In a rope hoist, cables have to cross the bay where the drum turns without ever touching the rope. The bay lies between two aluminium plates, 80 mm apart and 15.9 mm thick, with a 26 mm hole in each, in line. The hole nearest the drum is centred 113 mm from its axis, and the rope runs out to 88 mm. Up to three cables go through together, the largest set being 9, 8 and 5 mm in diameter, and their jackets must not chafe. The plates are bolted together over this part. There is no load beyond the cables' weight; it works indoors up to 40 °C. Two per hoist, 600 a year.

The plates close over the part, so it can be held by its own shoulders and needs no screws. I turn it from acetal rod, which is smooth on cable jackets and insulates.

The middle is 28 mm across and 79.6 mm long, so it is caught between the plates with 0.4 mm of play and never holds them apart. A spigot at each end, 25.8 mm across and 15 mm long, sits in the 26 mm hole and lines it almost to the outer face, so no cable touches a metal edge inside.

The bore is 22 mm. The 9 and 8 mm cables lie side by side in 17 mm, which leaves room for the third beside them. The wall is 1.9 mm at the spigots and 3 mm between. Near the drum, the outside stays about 11 mm clear of the rope.

It is drilled half from each end, because the hole is long, and the bore's mouths are chamfered 0.6 mm.

The model, in CadQuery:

```python
"""Cable duct. Leads the cables across the drum's bay; it is caught between the side plates."""

import cadquery as cq

FRAME_GAP = 80
FRAME_WAY_D = 26
DUCT_D, DUCT_BORE, DUCT_SPIGOT = 28, 22, 15

half, spigot = FRAME_GAP / 2 - 0.2, FRAME_WAY_D - 0.2
end = half + DUCT_SPIGOT

duct = (
    cq.Workplane("XY", origin=(0, 0, -end))
    .circle(spigot / 2)
    .extrude(2 * end)
    .union(cq.Workplane("XY", origin=(0, 0, -half)).circle(DUCT_D / 2).extrude(2 * half))
    .cut(cq.Workplane("XY", origin=(0, 0, -end)).circle(DUCT_BORE / 2).extrude(2 * end))
    .faces("<Z or >Z")
    .edges()
    .chamfer(0.6)
)

result = duct
```
